- Holds the two bearings of a slow, half-turn spindle in line.
- Datum: the rear face of a 16 mm front plate, which has a 46 mm bore and four M4 threads on a 58 mm circle.
- Bearings: 20 × 37 × 9 mm. The front one lies inside the plate, from 12 to 3 mm ahead of the datum; the rear one from 43 to 52 mm behind it.
- A spring pushes the front outer ring rearward with 90 N. The rear outer ring needs a shoulder, 33 mm inside.
- A 25 mm pulley hub meets the rear bearing's inner ring from behind. The pulley's toothed rim, 45 mm across, starts 56 mm behind the datum.
- Loads: belt 164 N, 61 mm behind the datum; and 2.4 kN for an instant, 82 mm behind it, when a runaway hits the end stop.
- Sixty a year, in a clean room.

Alignment decides this one. Both 37 mm seats are a single straight H7 bore, finished from the front in one setting, so they can't be out of line with each other. A 3 mm lip at the rear, 33 mm inside, stops the rear outer ring and leaves 4 mm around the pulley hub and 1 mm ahead of the toothed rim.

The end stop's blow falls behind the rear bearing and loads it with 2,400 × 89.5 / 55 = 3.9 kN. A wall of 3.5 mm, 44 mm outside, sees about 40 MPa from that, which 6061 carries easily.

The nose is 45.98 mm in the plate's 46 mm bore, so it centres the barrel over 15.5 mm. A 68 × 5 mm flange bears on the plate's rear face with four M4 screws. Chamfers lead in the nose and the bearings. The part is turned from bar, with the flange holes drilled afterwards, and anodised with the seats masked.

The model, in FreeCAD:

```python
"""Bearing barrel. Origin in the flange's seat, z forward; the _Y sizes run rearward from the plate's front face."""

import math

import FreeCAD as App
import Part
from FreeCAD import Vector

CLEAR = {2: 2.4, 3: 3.4, 4: 4.5, 6: 6.6, 8: 9}
LEAD = 0.5  # lead-in of seats and pilots
PILOT_FIT = 0.02
FRONT_T = 16
BEARING_OD = 37
BEARING_W = 9
BEARING_Y = (4, 59)
RACE_OD = 33
BARREL_D, BARREL_Y, BARREL_FLANGE, BARREL_PCD = 46, (0.5, 71), (68, 5), 58
PULLEY_Y = BEARING_Y[1] + BEARING_W


def turned(profile):
    """Revolves corners (diameter, z) about z."""
    points = [Vector(d / 2, 0, z) for d, z in profile]
    face = Part.Face(Part.makePolygon(points + points[:1]))
    return face.revolve(Vector(0, 0, 0), Vector(0, 0, 1), 360)


def polar(r, angle, z=0):
    return Vector(r * math.cos(math.radians(angle)), r * math.sin(math.radians(angle)), z)


def circle4(pcd, z=0):
    return [polar(pcd / 2, 45 + 90 * k, z) for k in range(4)]


BARREL_SCREWS = circle4(BARREL_PCD, -BARREL_FLANGE[1])

nose, lip, end = (FRONT_T - y for y in (BARREL_Y[0], PULLEY_Y, BARREL_Y[1]))
pilot, (flange, t), body = BARREL_D - PILOT_FIT, BARREL_FLANGE, BEARING_OD + 7
barrel = turned([(BEARING_OD + 2 * LEAD, nose), (pilot - 2 * LEAD, nose), (pilot, nose - LEAD), (pilot, 0), (flange, 0), (flange, -t), (body, -t), (body, end),
                 (RACE_OD, end), (RACE_OD, lip), (BEARING_OD, lip), (BEARING_OD, nose - LEAD)])
barrel = barrel.cut([Part.makeCylinder(CLEAR[4] / 2, t, p) for p in BARREL_SCREWS])

result = barrel
Part.show(result)
```
